I need the piece that joins an axle's pillow block to the frame of a small rail trolley. Take the trolley's middle plane as datum. The frame rail above is a steel tube, 25 mm wide, with its outer face at 176 mm. At the rear axle it runs over the whole block; at the front axle it ends 17 mm behind the axle's centre. The block hangs below, centred at 140 mm, so it sits mostly inboard of the rail. Its foot is 127 × 38 mm and 14 mm thick, with two M10 × 30 bolts 95 mm apart along the rail, put in from below through 2 mm washers. The axle's centre is 33.3 mm below the foot's seat and should end up 43 to 50 mm below the rail. Worst load is 2.4 kN upward, with the whole laden trolley on one wheel. Wet greenhouse. Eight a year.

The block's bolts miss the rail, so the pad has to reach inboard and carry the threads itself. I make it 56 mm wide, from the rail's outer face at 176 mm in to 120 mm, which covers the block's foot. It is 136 mm long, so the 127 mm foot sits wholly on it.

Thread length sets the thickness. A 12.7 mm plate gives M10 more than one diameter of thread, and the 30 mm bolt, less foot and washer, just passes through it. The axle then lies 46 mm below the rail. Strength is no issue. At the rear the rail covers the pad's full length, and 2.4 kN at 23.5 mm from the rail's middle gives about 15 MPa. At the front only 51 mm of the pad lies under the rail, and the same sum gives about 41 MPa. There the load also stands 17 mm ahead of the rail's end, which adds about 27 MPa across the 56 mm width. Even summed, 68 MPa is well below the 235 MPa at which mild steel yields.

It is mild steel, since it is welded to the rail, and laser cut with 6 mm corners. The two holes are drilled and tapped after welding, so that heat cannot pull them off their 95 mm spacing.

The part in CadQuery (millimetres):

```python
"""Bearing pad."""

import cadquery as cq

T_PAD = 12.7
BLOCK_X = 140
BLOCK_BOLTS = 95
PAD_X, PAD_L = 120, 136
BASE_X = 176
SIDES = (-1, 1)
PAD_HOLES = [(BLOCK_X, y * BLOCK_BOLTS / 2) for y in SIDES]

pad = (
    cq.Workplane("XY")
    .center((PAD_X + BASE_X) / 2, 0)
    .rect(BASE_X - PAD_X, PAD_L)
    .extrude(T_PAD)
    .edges("|Z")
    .fillet(6)
)
holes = (
    cq.Workplane("XY")
    .pushPoints(PAD_HOLES)
    .circle(10 / 2)  # M10 for the pillow block
    .extrude(T_PAD)
)

result = pad.cut(holes)
```
